- Needed: 200,000 a year, for the nose of a small camera drone used in dry conditions.
- The part closes the front of the body above the camera and frames two blue light strips.
- Datum: centreline x 0, nose toward −y, ground z 0 (mm).
- Upper shell behind it: the joint runs from (0, −68.2) through (±10.4, −66.9) and (±24.6, −57.8) to the flanks. The skin there is about 57.5 high at the crown and 27 either side of centre.
- Lower shell beneath: joint at z 46.8, sloping up ahead of y −66.5 to reach 49.6 at y −77.6.
- A circuit board lies under it with its top at z 51. Two 1.7 × 5 tapping screws come up through the board at (±6, −71), with heads seated at z 49.4.
- Light strips, seen from the front: each tapers from radius 1.2 at (±12.9, 51.1) to radius 0.65 at (±24.7, 51.9).
- Load: handling only.

Handling is the only load, so the bezel is a 1.3 mm ABS skin that carries on the shell's surface. It is injection moulded and parted along the lower joint.

The light windows lie in the swept cheeks, where the main opening direction cannot form them. I draw both outlines straight along y instead of square to each cheek. One slide from the front then forms the pair, where square windows would need two.

Two bosses come down to the board's top at z 51, so the screws clamp the board and hold the bezel at once. From its head at z 49.4 a 5 mm screw reaches z 54.4, which puts 3.4 mm of it in the boss. The pilot hole is 4 mm deep, so the tip does not bottom. The bosses taper for release and run into the skin.

At the rear joint the edge is set back 0.05 mm from the nominal line at z 40, and its 0.75° draft adds to that with height: 0.14 mm in all at z 46.8 and 0.28 mm at the crown. The upper shell's edge leans away by as much, so the seam as drawn opens from 0.28 mm at its foot to 0.56 mm at the crown, which is not fine. Before the moulds are cut, the draft of both edges must start at z 46.8 and be 0.5°, which leaves 0.10 mm at the foot and 0.29 mm at the crown.

The model, in FreeCAD:

```python
"""Nose bezel."""

import math
import FreeCAD as App
import Part
from FreeCAD import Vector

WALL = 1.3
DRAFT = 0.75
GAP = 0.15
PILOT = 1.4
BOSS = 3.8
HULL = [
    (-80, 55.4, 12.6, 54.7, 17.6, 53.8, 25.5, 53.0, 27.0, 50.0),
    (-72, 57.0, 12.8, 56.3, 17.4, 55.3, 25.5, 54.7, 27.0, 51.0),
    (-64, 58.0, 13.0, 57.5, 17.2, 56.0, 25.5, 56.4, 27.1, 52.0),
    (-56, 58.7, 13.2, 58.3, 17.1, 56.5, 25.0, 58.0, 27.3, 53.0),
    (-47, 59.2, 13.4, 58.9, 17.0, 57.1, 22.8, 60.2, 27.4, 53.0),
    (-35, 59.3, 13.7, 59.1, 17.0, 57.8, 22.4, 60.3, 27.2, 53.0),
    (-24, 59.1, 13.8, 58.9, 17.0, 58.3, 21.8, 59.6, 26.4, 53.0),
    (-10, 58.5, 13.0, 58.2, 16.2, 58.3, 20.0, 58.4, 23.8, 53.0),
    (5, 57.6, 12.2, 57.2, 14.8, 57.4, 18.6, 57.5, 21.4, 53.0),
    (18, 56.4, 11.7, 56.1, 14.0, 57.4, 18.2, 57.7, 20.7, 53.0),
    (27, 55.4, 11.6, 55.4, 13.8, 57.9, 18.3, 57.9, 20.9, 53.0),
    (48, 52.8, 10.9, 52.8, 13.2, 55.9, 18.2, 55.9, 20.7, 51.0),
]
HULL_BLENDS, HULL_FOOT = (9, 0, 2, 1.2, 2.4), 44  # crown, crease, hollow, shoulder, flank
NOSE_Y, TAIL_Y, NOSE_CORNER, NOSE_CHEEK = -77.6, 45.6, (10.4, -75.3), (26.7, -62.1)
PROW = [(0, NOSE_Y, 40), (*NOSE_CORNER, 6), (*NOSE_CHEEK, 4), (33, -40), (33, TAIL_Y - 2), (0, TAIL_Y + 0.4, 200)]
PROW_EDGE = [(53.2, 0.2), (54.6, 0.6), (55.7, 1.4), (56.7, 2.6), (60.5, 8)]  # z, set back
SEAM = [(-90, 52.8), (-66.5, 46.8), (-30, 46.8), (-26, 49), (18, 49), (24, 46.8), (60, 46.8)]  # y, z where the shells meet
BEZEL_SEAM = [(0, -68.2, 40), (10.4, -66.9, 8), (24.6, -57.8, 3), (34, -47)]
LIGHT_IN, LIGHT_OUT, LIGHT_R = (12.9, 51.1), (24.7, 51.9), (1.2, 0.65)  # x, z of the strip's ends
NOSE_SCREW = (6, -71)
SMALL_T = 0.8
LIGHT_BOARD_Z = 50.2


def tan(angle):
    return math.tan(math.radians(angle))


def both(half):
    """The whole outline from its +x half."""
    return [*half, *((-p[0], *p[1:]) for p in reversed(half) if p[0])]


def corners(points):
    """Each corner with the unit ways to its neighbours, and its radius."""
    at = [Vector(p[0], p[1], 0) for p in points]
    return [(p, (at[k - 1] - p).normalize(), (at[(k + 1) % len(at)] - p).normalize(), (*points[k], 0)[2]) for k, p in enumerate(at)]


def inset(points, by):
    """The outline moved inward."""
    moved = []
    for p, back, on, radius in corners(points):
        a, b = Vector(back.y, -back.x, 0), Vector(-on.y, on.x, 0)
        q = p + (a + b) * (by / (1 + a.dot(b)))
        moved.append((q.x, q.y, radius and max(radius - math.copysign(1, on.cross(back).z) * by, 0.25)))
    return moved


def outline(points, place, blended=False):
    """A closed wire with round corners; blended corners run out over their third number instead."""
    turns = []
    for p, back, on, radius in corners(points):
        half = back.getAngle(on) / 2
        run = radius if blended else radius / math.tan(half)
        a, b = p + back * run, p + on * run
        arc = None
        if radius and blended:
            curve = Part.BezierCurve()
            curve.setPoles([a, p, b])
            arc = curve.toShape()
        elif radius:
            middle = p + (back + on).normalize() * (radius / math.sin(half) - radius)
            arc = Part.Arc(a, middle, b).toShape()
        turns.append((a, b, arc))
    edges = []
    for (_, b, arc), (a, _, _) in zip(turns, turns[1:] + turns[:1]):
        if arc:
            edges.append(arc)
        edges.append(Part.LineSegment(b, a).toShape())
    wire = Part.Wire(edges)
    wire.Placement = place
    return wire


def tower(*levels, ruled=True):
    """A loft through (height, outline) levels."""
    wires = [outline(points, App.Placement(Vector(0, 0, z), App.Rotation())) for z, points in levels]
    return Part.makeLoft(wires, True, ruled, False, 8)


def drafted(points, root, tip, draft=DRAFT):
    """A block that has this outline at its root and narrows to its tip."""
    return tower((root, points), (tip, inset(points, abs(tip - root) * tan(draft))))


def post(at, root, tip, d=BOSS):
    """A drafted boss, d across at its tip, hanging from its root."""
    return Part.makeCone(d / 2, d / 2 + (root - tip) * tan(DRAFT), root - tip, Vector(*at, tip))


def pilot(at, mouth, floor):
    """The tapered hole that a tapping screw forms its thread in."""
    return Part.makeCone(PILOT / 2, PILOT / 2 - (floor - mouth) * tan(0.6), floor - mouth, Vector(*at, mouth))


def pair(solid):
    return [solid, solid.mirror(Vector(0, 0, 0), Vector(1, 0, 0))]


def even(rows, count):
    """Rows at even steps, on curves that pass through the given ones and never overshoot them."""
    rates = [[(v - u) / (b[0] - a[0]) for u, v in zip(a, b)] for a, b in zip(rows, rows[1:])]
    slopes = [rates[0], *([2 * p * q / (p + q) if p * q > 0 else 0 for p, q in zip(a, b)] for a, b in zip(rates, rates[1:])), rates[-1]]
    out = []
    for i in range(count):
        s = rows[0][0] + i * (rows[-1][0] - rows[0][0]) / (count - 1)
        k = min(sum(row[0] <= s for row in rows), len(rows) - 1) - 1
        h = rows[k + 1][0] - rows[k][0]
        t = (s - rows[k][0]) / h
        out.append([(1 + 2 * t) * (1 - t) ** 2 * a + t * (1 - t) ** 2 * h * p + t * t * (3 - 2 * t) * b + t * t * (t - 1) * h * q
                    for a, b, p, q in zip(rows[k], rows[k + 1], slopes[k], slopes[k + 1])])
    return out


def under_seam():
    points = [(SEAM[0][0], -20), (SEAM[-1][0], -20), *reversed(SEAM)]
    wire = Part.makePolygon([Vector(-60, y, z) for y, z in [*points, points[0]]])
    return Part.Face(wire).extrude(Vector(120, 0, 0))


def hull(deep=0):
    """Hood, shoulders and deck, with the nose's and tail's faces."""
    sections = []
    for y, crown, *p in even(HULL, 20):
        half = [(p[6] + (p[7] - HULL_FOOT) * tan(2), HULL_FOOT), *((p[2 * k], p[2 * k + 1], HULL_BLENDS[k + 1]) for k in (3, 2, 1, 0)), (0, crown, HULL_BLENDS[0])]
        moved = [(x, z, blend and blend * (1 - deep / 3)) for (x, z, _), (_, _, blend, *_) in zip(inset(both(half), deep), ((*q, 0) for q in both(half)))]
        upright = App.Placement(Vector(0, y, 0), App.Rotation(Vector(1, 0, 0), 90))
        sections.append(outline(moved, upright, blended=True))
    body = Part.makeLoft(sections, True, False, False, 8)
    prow = inset(both(PROW), deep)
    edge = [(z - deep * back / (back + 1), inset(prow, back)) for z, back in PROW_EDGE]
    block = tower((HULL_FOOT - 1, prow), edge[0]).fuse([tower(*edge[:-1], ruled=False), tower(*edge[-2:])])
    return body.common(block)


def nose(gap):
    """All that lies ahead of the bezel's seam."""
    return drafted(inset(both([(34, -90), *reversed(BEZEL_SEAM)]), gap), 40, 62)


def light_face():
    """The plane of the nose's left cheek, looking inward."""
    way = Vector(*NOSE_CHEEK, 0) - Vector(*NOSE_CORNER, 0)
    heading = math.degrees(math.atan2(way.y, way.x))
    lean = math.degrees(math.atan(PROW_EDGE[0][1] / (PROW_EDGE[0][0] - HULL_FOOT + 1)))
    turn = App.Rotation(Vector(0, 0, 1), heading) * App.Rotation(Vector(1, 0, 0), -90 - lean)
    return App.Placement(Vector(*NOSE_CORNER, HULL_FOOT - 1), turn)


def light_slab(near, far):
    slab = Part.makeBox(50, 40, far - near, Vector(-10, -20, near))
    return slab.transformed(light_face().toMatrix())


def light_window():
    """The strip's tapering outline, drawn along y."""
    a, b = (Vector(x, -55, z) for x, z in (LIGHT_IN, LIGHT_OUT))
    ra, rb = LIGHT_R
    taper = math.atan((ra - rb) / (b - a).Length)
    on = (b - a).normalize()
    up = Vector(-on.z, 0, on.x)
    # the flanks leave the big end's circle a little past its widest points
    ahead, aside = on * (ra * math.sin(2 * taper)), up * (ra * math.cos(2 * taper))
    a_up, a_down = a + ahead + aside, a + ahead - aside
    b_up, b_down = b + up * rb, b - up * rb
    wire = Part.Wire([
        Part.Arc(a_up, a - on * ra, a_down).toShape(),
        Part.LineSegment(a_down, b_down).toShape(),
        Part.Arc(b_down, b + on * rb, b_up).toShape(),
        Part.LineSegment(b_up, a_up).toShape(),
    ])
    return Part.Face(wire).extrude(Vector(0, -25, 0))


top = LIGHT_BOARD_Z + SMALL_T
part = hull().common(nose(GAP / 3))
part = part.cut([hull(WALL), under_seam()])
part = part.fuse(pair(post(NOSE_SCREW, 60, top).common(hull(WALL / 2))))
part = part.cut(pair(pilot(NOSE_SCREW, top, top + 4)))
part = part.cut(pair(light_window().common(light_slab(-1, WALL + 0.25))))

result = part
Part.show(result)
```
